The moving piece of a spring-applied brake: springs push it against a lined disc, and a magnet pulls it back 0.2 mm to release.

Datum is the face of the magnet's outer pole, where the piece lands; the inner pole stands 0.1 mm behind it, so that remanence can't hold the piece once the coil is off. The magnet is 56 mm outside and 23 mm inside, with a coil groove from 32 to 43 mm. On a 49 mm circle stand three fixed posts, 5.5 mm across, at 0, 120 and 240 degrees, which guide the piece and stop it turning; and three screw heads, 5.5 mm across and 3 mm high, at 60, 180 and 300. Four 3 mm springs of 14 N each press on the same circle at 45, 135, 225 and 315 degrees. The lining on the far side runs from 36 to 42 mm and needs a whole, flat face. A 21 mm hub turns inside.

It takes 0.33 N m. Dry, dusty with lining wear, 500 a year.

The magnet must overcome 4 × 14 = 56 N, so this piece has to carry flux first and torque second. Mild steel S235 does both cheaply.

I make it 56 mm outside and 23 mm inside, matching the poles, and 2.6 mm thick. Flux crosses it at the groove's 32 mm edge, through π × 32 × 2.6 = 261 mm². The inner pole has 389 mm², so the plate runs at 1.5 times the pole's flux density: about 0.75 T at 56 N, well short of saturation.

Six open notches clear the posts and heads. Those for the posts are 5.9 mm wide, 0.2 mm of play a side; those for the heads are 6.5 mm, so the heads never guide it. The deepest notch ends 21.25 mm from the axis, just outside the lining's 21 mm, so the friction face stays whole. The springs land on solid metal between notches.

Laser cutting gives the outline. Both faces are then ground flat and phosphated against rust.

CAD program (FreeCAD, mm):

```python
"""Armature. z = 0 is its face toward the magnet, 0.2 mm from the datum while the brake is on; z points to the lining."""

import FreeCAD as App
import Part
from FreeCAD import Vector

BRAKE_D = 56
BRAKE_BORE = 23
BRAKE_PCD = 49
PLATE_ANGLES = [0, 120, 240]
BRAKE_SCREW_ANGLES = [60, 180, 300]
PLATE_T = 2.6
NOTCH_W = 5.9
HEAD_NOTCH_W = 6.5


def screw_pockets(pcd, angles, width, z):
    """Notches for posts or screw heads, open to the outside."""
    r = width / 2
    x_in = pcd / 2
    x_out = x_in + 2 * width
    arc = Part.Arc(Vector(x_in, r, z), Vector(x_in - r, 0, z), Vector(x_in, -r, z)).toShape()
    sides = Part.makePolygon([
        Vector(x_in, -r, z),
        Vector(x_out, -r, z),
        Vector(x_out, r, z),
        Vector(x_in, r, z),
    ])
    profile = Part.Face(Part.Wire([arc] + sides.Edges))
    pocket = profile.extrude(Vector(0, 0, PLATE_T))
    return [pocket.rotated(Vector(0, 0, 0), Vector(0, 0, 1), a) for a in angles]


armature = Part.makeCylinder(BRAKE_D / 2, PLATE_T)
armature = armature.cut(Part.makeCylinder(BRAKE_BORE / 2, PLATE_T))
armature = armature.cut(screw_pockets(BRAKE_PCD, PLATE_ANGLES, NOTCH_W, 0))
armature = armature.cut(screw_pockets(BRAKE_PCD, BRAKE_SCREW_ANGLES, HEAD_NOTCH_W, 0))

result = armature.removeSplitter()
Part.show(result)
```
